Two of these hold the ends of a sundial's folding shadow blade, so we need 2,000 a year. Datum: top of the hour plate, on the post's own centre.

The plate is 1.52 mm brass with a 2.6 mm reamed hole. A knurled M2.5 nut, 2.69 mm high, goes underneath; nothing may stick out below it, since the nut's face is also a stop. The blade's axis is 4 mm above the plate, and the blade's end face stands 2.95 mm from the post's centre. A 1.2 mm coiled spring pin, 8 mm long, joins the two along that axis and reaches 3 mm into the blade. The pin must stay fast in the post and turn in the blade.

A careless push on the blade puts up to 63 N sideways on one post at the axis. The post mustn't need setting by hand, and should throw little shadow.

Position comes from the fit and not from the fitter. Below its shoulder the post has a plain 2.57 mm pilot, 1.2 mm long, which stands in the 2.6 mm hole with 0.03 mm of play. The M2.5 thread below only clamps. The nut's face lies at 1.52 + 2.69 = 4.21 mm. A stem 4.2 mm long would end only 0.01 mm inside it, which is too little: with ±0.05 mm on the turned length alone, it could stick out by 0.04 mm and spoil the stop. So the stem ends 4.0 mm down, which keeps it 0.21 mm inside and leaves 2.48 mm of it in the nut.

It is turned from free-cutting brass bar, cross drilled in a jig and nickel plated. The 5.5 mm body leaves 0.2 mm between post and blade. Under the 63 N push its shoulder keeps the pull on the stem to 63 × 4/2.75 = 92 N, about 31 MPa at the thread's root.

The pin's hole runs right through. A countersink on the outer side starts the pin, and 4.8 mm of plain bore remains. That is more than the 3 mm in the blade, so the pin grips here and slips there. The top is only 6.5 mm up, 1.9 mm above the hole, and rounded.

CAD program (OpenSCAD, mm):

```openscad
// Post.

$fn = 96;

EDGE = 0.3;
PIN_HOLE = 1.2;
POST_D = 5.5;
POST_H = 6.5;
POST_EDGE = 0.5;
POST_MOUTH = 2.6;
STEM_D = 2.5;
STEM_L = 4;  // ends inside the nut, whose face is a stop
PILOT_D = 2.57;
PILOT_L = 1.2;
GNOMON_AXIS = 4;

eps = 0.01;

module body() {
    rotate_extrude()
        polygon(concat(
            [
                [0, -STEM_L],
                [STEM_D / 2 - EDGE, -STEM_L],
                [STEM_D / 2, -STEM_L + EDGE],
                [STEM_D / 2, -PILOT_L],
                [PILOT_D / 2, -PILOT_L],
                [PILOT_D / 2, 0],
                [POST_D / 2, 0]
            ],
            [for (i = [0 : 24])
                let (a = i * 90 / 24)
                [POST_D / 2 - POST_EDGE + POST_EDGE * cos(a),
                 POST_H - POST_EDGE + POST_EDGE * sin(a)]],
            [[0, POST_H]]
        ));
}

// Countersunk at the -y side, through to the other.
module pin_hole() {
    translate([0, -POST_D / 2, GNOMON_AXIS])
        rotate([-90, 0, 0])
            translate([0, 0, -eps]) {
                cylinder(d = PIN_HOLE, h = POST_D + 2 * eps);
                cylinder(r1 = POST_MOUTH / 2 + eps, r2 = 0, h = POST_MOUTH / 2 + eps);
            }
}

module post() {
    difference() {
        body();
        pin_hole();
    }
}

post();
```
